This piece carries the magnets of a small servo rotor and passes their torque, 0.76 N m at peak, to the shaft. Sixteen arc magnets, 14 mm long and 2 mm thick with an inside diameter of 15.06, are bonded on in two rows of eight. Take the front end of the magnets as datum. The shaft's seat is 10.02 mm across, within 0.004, is finished to Ra 0.8, and runs from 1 mm ahead of it to 28 mm behind. At its front end the seat meets a 12 mm collar whose face is flat out to 11.4 mm. The rotor turns at 5000 rpm inside a 20 mm bore and gets hot. Production is 20,000 a year.

The core must conduct the magnets' flux and hold on the shaft without a key. A plain ring of free-cutting steel does both and comes off a bar lathe in little time.

It is 15 mm outside and 10 mm inside, with 28 mm under the magnets. At its front a collar, 17 mm across and 1 mm thick, stops the first row; it covers half the magnets' thickness.

The press fit has 0.02 mm of interference. Tolerances may leave only 0.007 mm, and pressing flattens the roughness of both seats. At Ra 0.8, about 3.2 µm from peak to valley on each, that takes 0.8 x (3.2 + 3.2) = 5.1 µm. With the 0.0019 mm left, the pressure is about 11 MPa, and with friction of 0.12 the fit still holds nearly 6 N m, over seven times the peak. A rougher seat could use up the rest, so neither bore nor shaft may exceed 3.2 µm from peak to valley.

The bore has a 0.6 mm lead-in at the front and 0.3 mm at the rear. The front one leaves a contact ring on the shaft's collar only 0.1 mm wide, so the press must stop by position and not by force.

CAD program (CadQuery, mm):

```python
"""Rotor core."""

import cadquery as cq

LEAD_IN = 0.3
MAGNET_ROWS = 2
MAGNET_L = 14
ROTOR_L = MAGNET_ROWS * MAGNET_L
CORE_D, CORE_BORE = 15, 10
CORE_COLLAR_D, CORE_COLLAR_T = 17, 1


def section(corners):
    """Half a section (radius, z), to be revolved about z."""
    return cq.Workplane("XZ").polyline(corners).close()


bore = CORE_BORE / 2
core = section([(bore + LEAD_IN, -ROTOR_L), (CORE_D / 2 - LEAD_IN, -ROTOR_L), (CORE_D / 2, LEAD_IN - ROTOR_L), (CORE_D / 2, 0),
                (CORE_COLLAR_D / 2, 0), (CORE_COLLAR_D / 2, CORE_COLLAR_T), (bore + 2 * LEAD_IN, CORE_COLLAR_T),
                (bore, CORE_COLLAR_T - 2 * LEAD_IN), (bore, LEAD_IN - ROTOR_L)]).revolve(360, (0, 0, 0), (0, 1, 0))

result = core
```
